Design the shaft for a water-lubricated thruster motor. One end is fixed for good in an aluminium rotor base; the other end holds a collar that stops the rotor from pulling out. The propeller is driven by the rotor base directly, so the shaft sees only the bushes' friction torque.

Measured from the rotor base's face, away from the rotor:

- behind the face, a blind bore of 4.0 mm, reamed 8.7 mm deep;
- two polymer bushes at 1.1 to 6.1 mm and 49.1 to 54.1 mm, with a running bore of about 4.94 mm;
- the collar at 54.3 to 60.3 mm, bore 4.93 mm, with an M3 set screw at 57.3 mm.

Astern thrust pulls the shaft with 61 N. It turns at up to 4,600 rpm in sea water with silt. 4,000 a year.

Sea water and polymer bushes call for a smooth shaft that doesn't rust: 316 stainless, turned and then ground on the journal. At 4.9 mm it runs with 0.04 mm of play in the bushes and slips into the collar.

The fixed end steps down to 4 mm, so a shoulder seats on the rotor base. This seat is 8 mm long and 4.025 mm across its knurl, and is pressed in wet with epoxy. The 61 N pull spreads over about 100 mm², or 0.6 MPa.

For the set screw I mill a notch, 0.7 mm deep and 4.5 mm long, not a flat that runs out at the end. If the screw works loose, the notch's end wall still stops the collar after 0.75 mm.

The shaft is 60.8 mm long from its shoulder and ends 0.5 mm past the collar, with a 0.3 mm chamfer to lead it through the bushes.

The part in build123d (millimetres):

```python
"""Shaft."""

import functools
from build123d import *

LEAD = 0.3
TUBE_FRONT_Z, TUBE_REAR_Z = 28.5, -22.5
BUSH_FLANGE_T = 1
WASHER_T = 1
COLLAR_L = 6
END_FLOAT = 0.2
COLLAR_Z = TUBE_FRONT_Z + BUSH_FLANGE_T + END_FLOAT
WASHER_Z, WASHER_BED = TUBE_REAR_Z - BUSH_FLANGE_T - WASHER_T, 0.1
ROTOR_Z = WASHER_Z - WASHER_BED  # its thrust face
SHAFT_D, SHAFT_SEAT_D, SHAFT_PRESS = 4.9, 4, 0.025  # the seat is knurled next to its shoulder
SHAFT_FLAT, SHAFT_FLAT_L, SHAFT_END = 0.7, 4.5, 0.5  # the flat is a notch, so that the collar can't slide off
SHAFT_SEAT_L = 8
SHAFT_L = COLLAR_Z + COLLAR_L + SHAFT_END - ROTOR_Z  # from its shoulder
SHAFT_FLAT_Z = SHAFT_L - SHAFT_END - COLLAR_L / 2


def turned(*points):
    """A body of revolution about z from (radius, z) corners; a third number rounds that corner."""
    with BuildPart(mode=Mode.PRIVATE) as body:
        with BuildSketch(Plane.XZ) as section:
            Polygon(*(point[:2] for point in points), align=None)
            for r, z, corner in (point for point in points if len(point) == 3):
                fillet(section.vertices().sort_by_distance((r, z, 0))[0], corner)
        revolve(axis=Axis.Z)
    return body.part


@functools.cache
def make_shaft():
    """Its origin is the shoulder."""
    r, seat = SHAFT_D / 2, (SHAFT_SEAT_D + SHAFT_PRESS) / 2
    with BuildPart() as shaft:
        add(turned((0, -SHAFT_SEAT_L), (seat - LEAD, -SHAFT_SEAT_L), (seat, 2 * LEAD - SHAFT_SEAT_L), (seat, 0), (r, 0), (r, SHAFT_L - LEAD), (r - LEAD, SHAFT_L), (0, SHAFT_L)))
        with Locations((r - SHAFT_FLAT, 0, SHAFT_FLAT_Z)):
            Box(r, SHAFT_D, SHAFT_FLAT_L, align=(Align.MIN, Align.CENTER, Align.CENTER), mode=Mode.SUBTRACT)
    return shaft.part


result = make_shaft()
```
